A file cabinet tips forward when a full drawer is right out. This piece holds its back down.

- Required: at least 70 N m about the front edge of the feet, with no more than 20 kg.
- It fixes to the front face of the rear plinth rail, which is 458 mm behind that edge. The rail is wood, 20 mm thick and 139 mm high.
- Room: 774 mm between the rear posts; from the rail's foot up to 115 mm, where a panel closes the space.
- The rail's rear face is covered by the cabinet's back, so nothing may stand out there.
- It must stay put when the cabinet is carried or tilted.
- Indoors, out of sight. 1,500 a year.

Moment per kilogram is best close to the rail, so the piece should be dense and thin. Concrete of the same mass and face would be about 98 mm thick and its centre would move forward. A mild steel flat of 760 × 100 × 30 mm weighs 17.9 kg, and its centre lies 443 mm behind the feet's edge: 176 N × 0.443 m = 78 N m.

The length leaves 7 mm at each post. The height of 100 fits under the panel above.

The flat is stock section, sawn to length and powder coated against rust. Four M6 holes, 12 deep, are tapped in its rear face at 110 and 330 mm either side of the middle. Countersunk M6 × 30 screws come through the rail from behind, end flush, and bite 10 mm. At rest each carries about 44 N.

The model, in CadQuery:

```python
"""Counterweight. Rear face on y = 0, centred."""

import cadquery as cq

WEIGHT_L = 760
WEIGHT_H = 100
WEIGHT_T = 30
WEIGHT_SCREWS = (-330, -110, 110, 330)
M6 = 6
M6_DEPTH = 12


weight = (
    cq.Workplane("XZ")
    .box(WEIGHT_L, WEIGHT_H, WEIGHT_T, centered=(True, True, False))
    .faces(">Y")
    .workplane(origin=(0, 0, 0))
    .pushPoints([(x, 0) for x in WEIGHT_SCREWS])
    .hole(M6, M6_DEPTH)
)

result = weight
```
